The core of a small electric gripper, joining its linear actuator, circuit board and two covers to a robot arm. Datum: centre of the base face; x across, y through the depth, z up; mm.

- Arm: base, four M2.5 on 25 x 14 and a 10 H7 recess, 1.2 deep; −x side, four M2.5 at y ±7, z 6 and 55
- Covers: 41 wide, 19 apart; M2 screws at x ±17, z 3.4 and 58; 2 mm dowels at (−9, 2.8) and (17.5, 53.8)
- Actuator: 15.6 x 12.6, corners R1.8, centred at x 1.5, from z 6.5 up through the top; 4.4 foot at x 0, on a 2 mm pin at z 3.4; 100 N along z, free to float; a 2.3 cable leaves its +x side
- Board: 32.6 x 42.6, centre z 30, face at y 9.1, holes 27 x 37
- Connector: M8, flat 3.5 below its axis, −x side, z 21
- Board space IP40
- 500 a year

The board and actuator must go in from different directions, so I make an open U, 19 mm thick, milled from 6061 plate on both faces and then from base, top and side.

The board sets a bay 34 mm wide, which leaves 3.5 mm walls. A 3 mm web at z 52 to 55 closes the bay and ties the walls. Its window follows the actuator's section with 0.05 mm a side, so it takes side forces and leaves the actuator free along z. A notch in the window lets the cable through as the actuator is lowered; it is sealed afterwards.

Above the web the walls are 7.5 mm thick, for the upper cover screws and side threads. The floor has a 4.5 mm hole for the foot and a cross hole for its pin. At 100 N the pin sees 100 / (2 × 3.14) = 16 MPa in shear. Four 3 mm lugs carry the board. Anodising follows, with seats and threads plugged.

The model, in CadQuery:

```python
"""Frame, drawn lying down from the brief's origin: y here is the brief's z, and z here is its -y.

The servo is the brief's actuator.
"""

import math

import cadquery as cq

PITCH = {1.6: 0.35, 2: 0.4, 2.5: 0.45, 3: 0.5, 4: 0.9, 6: 0.5, 8: 0.75, 10: 0.5}  # by thread diameter; the frame uses 2 and 2.5
TAP_RUN_OUT = 3  # pitches drilled beyond a blind thread
LEAD_IN = 0.3
SMALL_LEAD_IN = 0.15
EDGE_BREAK = 0.3
BODY_WIDTH, BODY_THICK, BASE_RADIUS = 41, 25, 3
COVER_THICK = 3
FRAME_THICK = BODY_THICK - 2 * COVER_THICK
WALL, WALL_TOP, WALL_TOP_RADIUS = 3.5, 61, 2.5
FLOOR, WELL_WIDTH = 5.5, 23
BAY_Z, BAY_RADIUS, THROAT_WIDTH = (8, 52), 3.2, 26
WEB_THICK, WINDOW_PLAY, CABLE_NOTCH = 3, 0.1, (12.8, 4.6, 1.6)  # the web above the bay steadies the servo
FRAME_SCREWS = [(side * 17, z) for side in (-1, 1) for z in (3.4, 58)]
COVER_THREAD_DEPTH = 5.5
PIN_D = 2
DOWELS = [(-9, 2.8), (17.5, 53.8)]  # on a diagonal, where the frame is thick
BASE_PATTERN, BASE_THREAD_DEPTH = (25, 14), 5
CENTRING = (10, 1.2)
SIDE_PATTERN, SIDE_PATTERN_Z, SIDE_THREAD_DEPTH = (49, 14), 6, 4
MOUTH_D = 2.9  # the chamfer of these threads
ANCHOR_D = 4.5
ANCHOR_Z = 3.4
CASE, CASE_RADIUS = (15.6, 12.6), 1.8
CASE_X = 1.5
CONNECTOR_Z = 21
CONNECTOR_THREAD = (8, 6.2)
CONNECTOR_FLAT = 3.5
CONNECTOR_PLAY = 0.1
MAIN_BOARD_Y = 9.1
BOARD_PATTERN, LUG_SIZE, LUG_THICK, LUG_RADIUS = (27, 37), 5.8, 3, 2
BAY_MIDDLE = sum(BAY_Z) / 2
BAY_HEIGHT = BAY_Z[1] - BAY_Z[0]
BAY_WIDTH = BODY_WIDTH - 2 * WALL
WEB_TOP = BAY_Z[1] + WEB_THICK
FRAME_SIDE = cq.Plane(origin=(-BODY_WIDTH / 2, 0, 0), xDir=(0, 1, 0), normal=(-1, 0, 0))


def tapped_hole(part, workplane, points, d, depth):
    return (
        part.copyWorkplane(workplane)
        .pushPoints(points)
        .cboreHole(d - PITCH[d], d, depth, depth + TAP_RUN_OUT * PITCH[d])
    )


def mounting_hole(part, workplane, points, depth):
    part = tapped_hole(part, workplane, points, 2.5, depth)
    return part.copyWorkplane(workplane).pushPoints(points).cskHole(2.5, MOUTH_D, 90, depth)


def seat(part, workplane, points, d, depth, lead_in=LEAD_IN):
    return part.copyWorkplane(workplane).pushPoints(points).cskHole(d, d + 2 * lead_in, 90, depth)


def both_faces(thickness, points):
    """Places on the top and the bottom face of a piece that is centred on XY, looking outward."""
    return [
        (
            cq.Workplane(cq.Plane(origin=(0, 0, way * thickness / 2), xDir=(1, 0, 0), normal=(0, 0, way))),
            [(x, way * y) for x, y in points],
        )
        for way in (1, -1)
    ]


def grid(pattern, middle=(0, 0)):
    return [
        (middle[0] + i * pattern[0] / 2, middle[1] + j * pattern[1] / 2)
        for i in (-1, 1)
        for j in (-1, 1)
    ]


def rounded_block(width, height, thickness, radius, bottom):
    """A block centred on XY that stands on y = bottom."""
    return (
        cq.Workplane("XY", origin=(0, bottom, 0))
        .box(width, height, thickness, centered=(True, False, True))
        .edges("|Z")
        .fillet(radius)
    )


def frame_bay(thickness):
    """The main board's bay, and the well below it for the servo's lower end."""
    bay = rounded_block(BAY_WIDTH, BAY_HEIGHT, thickness, BAY_RADIUS, BAY_Z[0])
    return bay.union(rounded_block(WELL_WIDTH, BAY_MIDDLE, thickness, BAY_RADIUS, FLOOR))


def frame_body():
    """A U whose walls thicken where the threads are, tied by a web above the bay."""
    return (
        cq.Workplane("XY")
        .box(BODY_WIDTH, WALL_TOP, FRAME_THICK, centered=(True, False, True))
        .edges("|Z and <Y")
        .fillet(BASE_RADIUS)
        .cut(frame_bay(FRAME_THICK))
        .cut(rounded_block(THROAT_WIDTH, WALL_TOP, FRAME_THICK, BAY_RADIUS, WEB_TOP))
        .edges("|Z and >Y")
        .fillet(WALL_TOP_RADIUS)
    )


def lug_opening(thickness):
    """What stays open between the main board's four lugs."""
    height = BAY_HEIGHT - 2 * LUG_SIZE
    return (
        rounded_block(WELL_WIDTH, BAY_Z[1] - FLOOR, thickness, BAY_RADIUS, FLOOR)
        .union(rounded_block(BAY_WIDTH, height, thickness, BAY_RADIUS, BAY_Z[0] + LUG_SIZE))
        .edges("|Z")
        .filter(
            lambda e: abs(e.Center().x) < WELL_WIDTH / 2 + 0.1
            and abs(e.Center().y - BAY_MIDDLE) < height / 2 + 0.1
        )
        .fillet(LUG_RADIUS)
    )


def case_block(inset, bottom, height):
    return (
        cq.Workplane("XY", origin=(CASE_X, bottom, 0))
        .box(CASE[0] - 2 * inset, height, CASE[1] - 2 * inset, centered=(True, False, True))
        .edges("|Y")
        .fillet(CASE_RADIUS - inset)
    )


def servo_window():
    """It takes the servo's side forces and lets it float along its axis. The notch passes the servo's cable."""
    reach, width, radius = CABLE_NOTCH
    half = WEB_THICK + 0.5
    notch = (
        cq.Workplane("XY", origin=(0, WEB_TOP, 0))
        .box(reach, 2 * half, width, centered=(False, True, True))
        .edges("|Y")
        .fillet(radius)
    )
    return case_block(-WINDOW_PLAY / 2, WEB_TOP - half, 2 * half).union(notch)


def connector_hole(play=0):
    """The connector's thread, and its flat toward the base."""
    radius = (CONNECTOR_THREAD[0] + play) / 2
    flat = CONNECTOR_FLAT + play / 2
    half_chord = math.sqrt(radius**2 - flat**2)
    return (
        cq.Workplane("YZ", origin=(-BODY_WIDTH / 2, CONNECTOR_Z, 0))
        .moveTo(-flat, -half_chord)
        .threePointArc((radius, 0), (-flat, half_chord))
        .close()
        .extrude(WALL + 0.3)
    )


frame = frame_body().faces("|Z").edges().chamfer(EDGE_BREAK)

lugs = (
    frame_bay(LUG_THICK)
    .cut(lug_opening(LUG_THICK))
    .translate((0, 0, LUG_THICK / 2 - MAIN_BOARD_Y))
)
frame = frame.union(lugs)
board_holes = (
    cq.Workplane("XY")
    .pushPoints(grid(BOARD_PATTERN, (0, BAY_MIDDLE)))
    .circle(1)
    .extrude(FRAME_THICK, both=True)
)
frame = frame.cut(board_holes)

for face, points in both_faces(FRAME_THICK, FRAME_SCREWS):
    frame = tapped_hole(frame, face, points, 2, COVER_THREAD_DEPTH)
for face, points in both_faces(FRAME_THICK, [*DOWELS, (0, ANCHOR_Z)]):
    frame = seat(frame, face, points, PIN_D, FRAME_THICK, SMALL_LEAD_IN)

window_lead_in = (
    case_block(-WINDOW_PLAY / 2 - LEAD_IN, WEB_TOP - LEAD_IN, WEB_THICK)
    .faces("<Y")
    .edges()
    .chamfer(LEAD_IN)
)
frame = frame.cut(servo_window()).cut(window_lead_in)

frame = seat(frame, cq.Workplane("ZX", origin=(0, FLOOR, 0)), [(0, 0)], ANCHOR_D, FLOOR)

centring_radius, centring_depth = CENTRING[0] / 2, CENTRING[1]
centring = (
    cq.Workplane("XY")
    .polyline(
        [
            (0, 0),
            (centring_radius + LEAD_IN, 0),
            (centring_radius, LEAD_IN),
            (centring_radius, centring_depth),
            (0, centring_depth),
        ]
    )
    .close()
    .revolve(360, (0, 0, 0), (0, 1, 0))
)
frame = frame.cut(centring)
frame = mounting_hole(frame, cq.Workplane("XZ"), grid(BASE_PATTERN), BASE_THREAD_DEPTH)

frame = frame.cut(connector_hole(CONNECTOR_PLAY))
frame = mounting_hole(
    frame,
    cq.Workplane(FRAME_SIDE),
    grid(SIDE_PATTERN, (SIDE_PATTERN_Z + SIDE_PATTERN[0] / 2, 0)),
    SIDE_THREAD_DEPTH,
)

result = frame
```
